The tilting head of a robot's wrist is carried on one side by a reducer and on the other by this part, which also houses a fast hollow shaft on the tilt axis. Distances run outward from the wrist's centre. The head has a flat face at 53 mm with a 44 mm bore, 12 mm deep; the fork around it holds a 65 × 85 × 10 mm bearing at 57 to 67 mm, whose inner ring sits on this part. The hollow shaft turns at 5,000 rpm in a 25 × 37 × 7 mm bearing at 30 to 37 mm and a 20 × 37 × 9 mm one at 56 to 65 mm, with a 25 × 35 × 7 mm seal at 39 to 46 mm that keeps the head's gear oil in. A pulley's 41 mm rim starts at 69 mm, and its 26 mm hub reaches in to 65 mm. Radial load reaches 1 kN with acceleration; 600 a year.

Three bearings and a seal share this axis, so one turned piece carries all their seats. It is C45, which expands with the bearing rings, so the fits stay as they are when the wrist warms up.

The inner end fits the head's 44 mm bore with 0.04 mm of play, which centres the part and backs up the screws' friction under the radial load. The 65 mm seat is ground slightly oversize for a tight inner ring. A lip of 69 mm, from 67 to 68.5 mm, holds that ring and still clears the pulley by 0.5 mm.

Inside, the bore is 37 mm for the first bearing, 35 mm for the seal, 32 mm between, and 37 mm again for the outer bearing. Each change of diameter is a shoulder. The last one starts at 55.9 mm, so it leaves the outer bearing 0.1 mm of float.

Four M4 screws on a 54 mm circle pull the part onto the head's face. Their heads sink 6 mm, out of the pulley's way.

CAD program (build123d, mm):

```python
"""Trunnion."""

import math
from collections import namedtuple
from build123d import *

O, X, Y, Z = Vector(0, 0, 0), Vector(1, 0, 0), Vector(0, 1, 0), Vector(0, 0, 1)
PITCH = {3: 0.5, 4: 0.7, 5: 0.8, 6: 1, 8: 1.25, 10: 1.5, 12: 1.5, 16: 1.5}  # the last two are fine, for glands
CLEAR = {3: 3.4, 4: 4.5, 5: 5.5, 6: 6.6, 8: 9, 10: 11}
KEYS = {3: (3, 1.8, 1.4), 4: (4, 2.5, 1.8), 6: (6, 3.5, 2.8), 8: (7, 4, 3.3), 10: (8, 5, 3.3)}  # DIN 6885: height, depth in shaft, in hub
BEARINGS = {"688": (8, 16, 5), "6900": (10, 22, 6), "6901": (12, 24, 6), "6902": (15, 28, 7), "6804": (20, 32, 7), "6805": (25, 37, 7)}
THIN_BEARINGS = {"6701": (12, 18, 4), "6904": (20, 37, 9), "6806": (30, 42, 7), "6906": (30, 47, 9), "6813": (65, 85, 10)}
BEARINGS |= THIN_BEARINGS
SEALS = {"Main": (50, 90, 10), "Elbow": (38, 72, 10), "Wrist": (100, 120, 10), "Flange": (78, 86, 5),  # lip seals: shaft, bore, width
         "Bevel": (15, 24, 7), "Cross": (25, 35, 7), "Hollow": (30, 40, 7), "Inner": (12, 18, 3)}
DRILL_POINT = 118
SLIP = 0.04
LEAD = 0.5
SEAT_FIT = 0.009  # ISO 286 k5 to m5, on ground bearing seats, motor shafts and dowels
Holes = namedtuple("Holes", "name way spots d depth kind through sink fine", defaults=("drill", False, None, None))
Seat = namedtuple("Seat", "name way at d depth lead", defaults=(0,))
Groove = namedtuple("Groove", "name way at d width")
Pocket = namedtuple("Pocket", "name way at along length width radius depth")
Round = namedtuple("Round", "outer inner", defaults=((),))


def plane(at, way, along=None):
    return Plane(at, x_dir=along or (X if abs(way.X) < 0.01 else Y if abs(way.Y) < 0.01 else Z), z_dir=way)


def stand(at, way, along=None):
    return plane(at, way, along).location


def polar(radius, degrees):
    return radius * math.cos(math.radians(degrees)), radius * math.sin(math.radians(degrees))


def spaced(count, start=0):
    return tuple(start + 360 * k / count for k in range(count))


def ring(at, way, d, angles):
    """Points on a pitch circle."""
    return [plane(at, way).from_local_coords(polar(d / 2, a)) for a in angles]


def steps(start, *runs, inside=False, lead=LEAD):
    """A turned outline (radius, z) from runs of (diameter, end), with every outside corner chamfered."""
    points, side = [], -1 if inside else 1
    for k, (d, end) in enumerate(runs):
        for z, other, inward in ((start, k - 1, 1), (end, k + 1, -1)):
            drop = side * (d - runs[other][0]) / 2 if 0 <= other < len(runs) else 3 * lead
            c = round(min(lead, drop * 0.5 - 0.03), 1) if d and drop > 0 else 0
            points += [(d / 2 - side * c, z), (d / 2, z + inward * c)][::inward] if c else [(d / 2, z)]
        start = end
    return points


def spin(points, at=O, way=Z, mode=Mode.ADD):
    """Revolves an outline of (radius, height) or (radius, height, corner radius)."""
    p = plane(at, way)
    revolve(Plane(at, x_dir=p.x_dir, z_dir=-p.y_dir) * outline(points), Axis(at, way), mode=mode)


def turn(shape):
    """The body of a turned piece, about z."""
    inner = list(shape.inner) or [(0, shape.outer[0][1]), (0, shape.outer[-1][1])]
    spin(list(shape.outer) + inner[::-1])


def outline(points):
    """A polygon; a third number rounds its corner."""
    area = sum(a[0] * b[1] - a[1] * b[0] for a, b in zip(points, [*points[1:], points[0]]))
    shape = Face(Wire.make_polygon([p[:2] for p in (points if area > 0 else points[::-1])]))
    for p in points:
        if len(p) > 2:
            shape = shape.fillet_2d(p[2], [shape.vertices().sort_by_distance((*p[:2], 0))[0]])
    return shape


def oblong(x0, x1, y0, y1, radius=0):
    return outline([(x, y, radius)[:3 if radius else 2] for x, y in ((x0, y0), (x1, y0), (x1, y1), (x0, y1))])


def slab(sketch, way, start, end, mode=Mode.ADD, taper=0):
    """Extrudes a sketch of (y, z) along X, of (x, z) along Y or of (x, y) along Z."""
    base = Plane.YZ if way == X else Plane.XZ if way == Y else Plane.XY
    faces = (Pos(way * start) * (base * sketch)).faces()
    extrude(faces, abs(end - start), dir=way * math.copysign(1, end - start), mode=mode, taper=taper)


def rod(at, way, d, length):
    return Solid.make_cylinder(d / 2, length, plane(at, way))


def pitch_of(holes):
    return holes.fine or PITCH[holes.d]


def drilled_depth(holes):
    """How deep the full diameter of the drill goes."""
    return holes.depth + (0 if holes.through or holes.kind == "drill" else 3 * pitch_of(holes) if holes.kind == "tap" else 1.5)


def cutters(f):
    """The room that a machined feature takes."""
    def about_z(points):
        return Solid.revolve(Plane.XZ * outline(points), 360, Axis.Z)

    if isinstance(f, Holes):
        r, deep = f.d / 2, drilled_depth(f)
        core = r - pitch_of(f) / 2 if f.kind == "tap" else r
        points = [(0, 1), (f.sink[0] / 2, 1), (f.sink[0] / 2, -f.sink[1]), (r, -f.sink[1])] if f.sink else [(0, 1), (r, 1)]
        if f.through:
            points += [(r, -deep), (0, -deep)]
        else:
            points += [(r, -f.depth), (core, -f.depth)] * (core < r) + [(core, -deep), (0, -deep - core / math.tan(math.radians(DRILL_POINT / 2)))]
        return [stand(p, f.way) * about_z(points) for p in f.spots]
    if isinstance(f, Seat):
        r = f.d / 2
        mouth = [(r + f.lead, 0), (r, -f.lead)] if f.lead else [(r, 0)]
        return [stand(f.at, f.way) * about_z([(0, 0), *mouth, (r, -f.depth), (0, -f.depth)])]
    if isinstance(f, Groove):
        return [rod(f.at, -f.way, f.d, f.width)]
    if isinstance(f, Pocket):
        with BuildSketch(mode=Mode.PRIVATE) as shape:
            SlotOverall(f.length, f.width) if 2 * f.radius >= f.width else RectangleRounded(f.length, f.width, f.radius)
        return [stand(f.at, f.way, f.along) * Solid.extrude(shape.face(), -Z * f.depth)]
    with BuildSketch(Plane.XY.offset(1), mode=Mode.PRIVATE) as mouth:
        SlotCenterToCenter(f.length, 2 * (f.depth + 1))
    return [stand(f.at, f.way, f.along) * Solid.extrude_taper(mouth.sketch.face(), -Z * (f.depth + 0.95), 45)]


def machine(features):
    if features:
        add([c for f in features for c in cutters(f)], mode=Mode.SUBTRACT)


def tight(d):
    return d + SEAT_FIT


def ring_groove(mouth, floor, start, width):
    """A turned groove, from the diameter of its mouth to that of its floor."""
    spin([(mouth / 2, start), (floor / 2, start), (floor / 2, start + width), (mouth / 2, start + width)], mode=Mode.SUBTRACT)


def keyway(bore, width, start, end):
    slab(oblong(0, bore / 2 + KEYS[width][2], -width / 2, width / 2), Z, start, end, Mode.SUBTRACT)


Reducer = namedtuple("Reducer", "pilot pilot_length flange flange_length body body_length core output length "
                                "case_circle case_angles case_screw out_circle out_angles out_screw bore key input_end")
A5_GEAR = Reducer(96, 20, 132, 8, 96, 16, 74, 80, 22, 117, spaced(8, 22.5), 4, 64, spaced(8, 90)[1:], 5, 9, 3, -3)
FORK_GAP = (-55, 66)
BELT_FLOOR = -67
SWIVEL_Y = (-53, FORK_GAP[1] - A5_GEAR.length)
TRUNNION_PILOT = 44
TRUNNION_CIRCLE = 54
BEVEL_SEAT = 30
CROSS_SEAT = 56
TRUNNION_LIP = 1.5 - BELT_FLOOR
TRUNNION = Round(steps(BEVEL_SEAT, (TRUNNION_PILOT - SLIP, -SWIVEL_Y[0]), (tight(BEARINGS["6813"][0]), -BELT_FLOOR), (69, TRUNNION_LIP)),
                 steps(BEVEL_SEAT, (BEARINGS["6805"][1], BEVEL_SEAT + 7), (SEALS["Cross"][1], BEVEL_SEAT + 16), (32, CROSS_SEAT - 0.1), (BEARINGS["6904"][1], TRUNNION_LIP), inside=True, lead=0.3))
TRUNNION_FEATURES = [Holes("screws", Z, ring(Z * TRUNNION_LIP, Z, TRUNNION_CIRCLE, spaced(4, 45)), CLEAR[4], TRUNNION_LIP + SWIVEL_Y[0], through=True, sink=(8, 6))]
shape = TRUNNION
features = TRUNNION_FEATURES
keyways = ()
grooves = ()

with BuildPart() as piece:
    turn(shape)
    for groove in grooves:
        ring_groove(*groove)
    machine(features)
    for k in keyways:
        keyway(*k)

result = piece.part
```
